Design the tank of a gel electrophoresis unit. Origin: its middle, at bench level; z up.

- Lamp: 122 mm wide (y), 25.5 high, slides in from -x under the gel; its box stops at x = -63, z 40 to 48.
- Clear window under the gel: 118.6 x 120 x 2 mm, 5 mm cut corners, top at z = 28.5.
- Gel tray on the window: 109 (x) x 100 mm, lowered by hand. Light area: 105 x 105.
- Electrode plates: 113.6 x 36.5 x 2 mm, upright at y = ±79.5, standing at z = 4.
- Terminals: M4 inserts, 5 x 8 mm, at (68, ±79.5), tops at z = 49, each for a banana pin with a nut below, wired from dry rooms whose covers meet z = 28.5. A 2.2 x 6.5 tapping screw at (67, ±60) holds each cover.
- Lid: rests at z = 49. Its skirt clears ±61 x ±90, and x = 77 beside the terminals; a notch at -x frees |y| < 56 below z = 50. Openings 22 wide at x = 61.5 reach y = ±103 for thumb rests, below z = 52.3.

Buffer, 220 mL, stands at z = 37.5; mark it. Thumb load: 50 N. Rubber feet are 2 mm high. 3,000 a year.

The lamp must pass under liquid, so the floor rises between two wells into a bed over a tunnel 26.5 mm high. Black ABS, injection moulded with 2 mm walls, makes wells, bed, shelves and ears one piece and blocks stray light. Only the window's joint is below the liquid. Its land under the frame is at least 4 mm wide.

The tunnel opens downward and the shelves are cored from below, so both draw with the mould. Sloping rails guide the tray in, and nubs centre it with 0.3 mm on each side.

Ribs with a slot hold each electrode plate. The slot tapers from 3.9 mm at the rim to about 2.3 mm at the floor, so the plate drops in easily and ends up snug. Wire notches are at z = 45, 7.5 mm above the liquid.

The thumb ears are hollow below, with 2 mm walls. At the root, 50 N x 10.5 mm / 67 mm³ gives 8 MPa.

Holes 5 mm wide, as wide as the inserts themselves, would not grip them. So the holes are 4.6 mm, 0.2 mm tighter on each side, and the inserts are pressed in hot.

CAD program (build123d, mm):

```python
"""Tank."""

import math
from build123d import *

WALL, DRAFT, RIB_DRAFT = 2, 1, 0.5
CORNER_R = WALL / 2  # in the corners between walls
SLOPE = math.tan(math.radians(DRAFT))
SHEET = 2  # the window's acrylic
PLAY = 0.3  # on each side of a cemented piece
LIT = 105  # side of the lit square
FOOT_H = 2  # rubber feet under tank and lamp
FLOOR_Z = FOOT_H + WALL
TANK_X, TANK_Y, TANK_H, TANK_R = 60, 89, 49, 2
TANK_Z = 0.6  # the walls run down past the feet
TUNNEL_Y, TUNNEL_H = 62, 26.5
BED_Z = TUNNEL_H + SHEET  # the window is cemented under the bed's frame, and the tray lies on it
BAY_X, BAY_Y, BAY_Z = 63, 55, 40  # the rim steps out over the lamp's side
WINDOW_X, WINDOW_Y, WINDOW_CORNER = 59.3, 60, 5  # its cut corners locate it
RAIL_X, RAIL_Y, RAMP_ANGLE = 55, 46, 30  # rails lead the tray in
NUB_X, NUB_Y, NUB_W, NUB_ANGLE = 54.8, 31.5, 2, 22  # nubs centre the tray
STOP_Y = 50.6  # the frame's corners stop it along the run
MARK_Y, MARK_W, FILL_Z = 70, 2.5, 37.5  # 220 mL reach the top of a rib in each well
SHELF_X, SHELF_Y, SHELF_Z = 76.5, 47, 28.5
SHELF_MIDDLE = (SHELF_Y + TANK_Y) / 2
INSERT_HOLE_D, INSERT_L, INSERT_BOSS_D, INSERT_PROUD = 4.6, 8, 9.5, 0.3  # M4 insert, 5 wide, pressed in hot: the pin's nut clamps only metal
EAR_X, EAR_W, EAR_SIDE, EAR_TIP = 61.5, 21, 99.5, 102
EAR_TOP, EAR_ROOT_Z, EAR_TIP_Z = 52, 43.5, 47.5
GUIDE_X, GUIDE_W, GUIDE_SLOT, GUIDE_TOP = 55, 7, 3.9, 48  # wide enough at the top for the slot's draft
COVER_X, COVER_HOLE_Y = 67, 8  # of the cover's two holes, one takes its screw and the other drains it
ELECTRODE_Y = 79.5
DUCT_W, DUCT_X, DUCT_Z = 2, 61.5, 45  # the electrode wire's way into the shelf, above the fill level
PIN_X = 68
PILOT_D = 1.7
SCREW_BOSS_D = 5.4
CUT = Mode.SUBTRACT


def pad(x0, x1, y0, y1, z, r=0):
    """A level rectangle with round corners."""
    with BuildSketch(Plane.XY.offset(z)) as sketch:
        with Locations(((x0 + x1) / 2, (y0 + y1) / 2)):
            RectangleRounded(x1 - x0, y1 - y0, r) if r else Rectangle(x1 - x0, y1 - y0)
    return sketch.sketch


def square(x, y, z, r=0):
    return pad(-x, x, -y, y, z, r)


def strip(x0, x1, y, width, z):
    return pad(x0, x1, y - width / 2, y + width / 2, z)


def discs(places, d, z):
    with BuildSketch(Plane.XY.offset(z)) as sketch:
        with Locations(*places):
            Circle(d / 2)
    return sketch.sketch


def drafted(outline, height, taper, r):
    """An extrusion that narrows upward; r rounds its far edges."""
    solid = extrude(outline, height, taper=taper, mode=Mode.PRIVATE)
    return solid.fillet(r, solid.faces().sort_by(Axis.Z)[-1].edges()) if r else solid


def extrude_up(outline, to, taper=DRAFT, mode=Mode.ADD, r=0):
    add(drafted(outline, to - outline.vertices()[0].Z, taper, r), mode=mode)


def extrude_down(outline, to, taper=DRAFT, mode=Mode.ADD, r=0):
    z = outline.vertices()[0].Z
    add(drafted(outline, z - to, taper, r).mirror(Plane.XY.offset(z)), mode=mode)


def round_corners(builder, *points):
    """Fillets the edge that runs through each point."""
    fillet([builder.edges().sort_by_distance(p)[0] for p in points], CORNER_R)


def tongue(width, root, side, tip, z, r):
    """An ear's outline: straight sides and an arched end."""
    x0, x1 = EAR_X - width / 2, EAR_X + width / 2
    with BuildSketch(Plane.XY.offset(z)) as sketch:
        with BuildLine():
            Polyline((x0, side), (x0, root), (x1, root), (x1, side))
            ThreePointArc((x1, side), (EAR_X, tip), (x0, side))
        make_face()
        fillet(sketch.vertices().group_by(Axis.Y)[-1], r)
    return sketch.sketch


def both_ends(part):
    """The half at +y and its mirror image."""
    half = part.split(Plane.XZ, keep=Keep.BOTTOM)
    return half + half.mirror(Plane.XZ)


def terminal_room(inset):
    edge = WALL + (TANK_H - SHELF_Z) * SLOPE + inset
    return pad(TANK_X + inset, SHELF_X - edge, SHELF_Y + edge, TANK_Y - edge, SHELF_Z, 2 - inset)


def duct():
    with BuildPart() as notch:
        extrude_down(strip(GUIDE_X - 1, DUCT_X, ELECTRODE_Y, DUCT_W, TANK_H), DUCT_Z)
    return notch.part


def guide_slot():
    with BuildPart() as slot:
        extrude_down(strip(WALL - TANK_X, TANK_X - WALL, ELECTRODE_Y, GUIDE_SLOT, TANK_H), FLOOR_Z)
    return slot.part


def window_outline(z, play=0, longer=0):
    with BuildSketch(Plane.XY.offset(z)) as sketch:
        Rectangle(2 * (WINDOW_X + 2 * play), 2 * (WINDOW_Y + play + longer))
        chamfer(sketch.vertices(), WINDOW_CORNER + 2 * play + longer)
    return sketch.sketch


def ramps(x, y, width, angle):
    """One on each side of the tray: it rises from the window and leans back into the wall."""
    with BuildPart() as ramp:
        extrude_up(strip(x, TANK_X - WALL + 0.5, y, width, BED_Z), BAY_Z)
        split(bisect_by=Plane((x, 0, BED_Z + 0.5), z_dir=(1, 0, -math.tan(math.radians(angle)))))
        mirror(about=Plane.YZ)
    return ramp.part


inner_x, inner_y = TANK_X - WALL, TANK_Y - WALL
with BuildPart() as ear:
    outline = tongue(EAR_W, inner_y, EAR_SIDE, EAR_TIP, TANK_H, 2)
    extrude_up(outline, EAR_TOP, r=1)
    extrude_down(outline, EAR_ROOT_Z)
    split(bisect_by=Plane((0, TANK_Y, EAR_ROOT_Z), z_dir=(0, EAR_ROOT_Z - EAR_TIP_Z, EAR_TIP - TANK_Y)))
    extrude_up(tongue(EAR_W - 2 * WALL, TANK_Y, EAR_SIDE - 1.5, EAR_TIP - WALL, EAR_ROOT_Z, 1), EAR_TOP - WALL, mode=CUT, r=0.5)
with BuildPart() as tank:
    extrude_down(square(TANK_X, TANK_Y, TANK_H, TANK_R), TANK_Z, r=0.8)
    extrude_down(pad(-BAY_X, 0, -BAY_Y, BAY_Y, TANK_H, 1), BAY_Z)
    extrude_down(pad(0, SHELF_X, SHELF_Y, TANK_Y, TANK_H, 1), SHELF_Z)
    round_corners(tank, (-TANK_X, 0, BAY_Z), (-TANK_X, BAY_Y, BAY_Z + WALL), (TANK_X, SHELF_Y, BAY_Z))
    add(ear.part)
    # the well, and the room over the gel bed
    well_y = TUNNEL_Y + WALL - (TANK_H - FLOOR_Z) * SLOPE
    extrude_down(pad(-inner_x, inner_x, well_y, inner_y, TANK_H, TANK_R), FLOOR_Z, mode=CUT, r=CORNER_R)
    extrude_down(square(inner_x, well_y + 2 * TANK_R, TANK_H), BED_Z + WALL, mode=CUT, r=CORNER_R)
    extrude_down(pad(WALL - BAY_X, 0, WALL - BAY_Y, BAY_Y - WALL, TANK_H, 1), BAY_Z + WALL, mode=CUT, r=0.5)
    # gel bed: a frame over the tunnel, with the window's seat under it
    extrude_up(square(SHELF_X, TUNNEL_Y, TANK_Z, 2), TUNNEL_H, mode=CUT)
    extrude_up(window_outline(TUNNEL_H, PLAY, CORNER_R), BED_Z, mode=CUT)
    round_corners(tank, (0, WINDOW_Y + PLAY + CORNER_R, BED_Z))
    # the lit opening, and the tray's pocket with its sloping stops, rails and nubs
    flare = (WALL - 0.5) * math.tan(math.radians(RAMP_ANGLE))
    extrude_down(square(LIT / 2, LIT / 2, BED_Z + WALL, 1), BED_Z, mode=CUT)
    extrude_down(square(RAIL_X, STOP_Y, BED_Z + WALL), BED_Z, mode=CUT)
    extrude_down(square(RAIL_X + flare, STOP_Y + flare, BED_Z + WALL), BED_Z + 0.5, RAMP_ANGLE, CUT)
    add([ramps(RAIL_X, 0, 2 * RAIL_Y, RAMP_ANGLE), ramps(NUB_X, NUB_Y, NUB_W, NUB_ANGLE)])
    # hollow for the feet, open on the pins' side, and fill mark
    extrude_up(pad(1 - inner_x, SHELF_X, TUNNEL_Y + WALL, inner_y - 1, TANK_Z, 1.5), FOOT_H, mode=CUT)
    extrude_up(strip(-inner_x - 0.5, MARK_W - inner_x, MARK_Y, WALL, FLOOR_Z), FILL_Z, RIB_DRAFT)
    # guides of the electrode carrier
    for x0, x1 in ((GUIDE_X, inner_x + 0.7), (-inner_x - 0.7, -GUIDE_X)):
        extrude_up(strip(x0, x1, ELECTRODE_Y, GUIDE_W, FLOOR_Z), GUIDE_TOP, RIB_DRAFT)
    add(guide_slot(), mode=CUT)
    # terminal room under the shelf, with bosses for the pin's insert and the cover's screw
    ceiling, screw = TANK_H - WALL, [(COVER_X, SHELF_MIDDLE - COVER_HOLE_Y)]
    extrude_up(terminal_room(0), ceiling, mode=CUT, r=0.5)
    add(duct(), mode=CUT)
    extrude_down(discs([(PIN_X, ELECTRODE_Y)], INSERT_BOSS_D, ceiling), TANK_H - INSERT_L + INSERT_PROUD)
    with Locations((PIN_X, ELECTRODE_Y, TANK_H)):
        Hole(INSERT_HOLE_D / 2, INSERT_L)
    extrude_down(discs(screw, SCREW_BOSS_D, ceiling), SHELF_Z, RIB_DRAFT)
    extrude_up(discs(screw, PILOT_D, SHELF_Z), ceiling, RIB_DRAFT, CUT)

result = both_ends(tank.part)
```
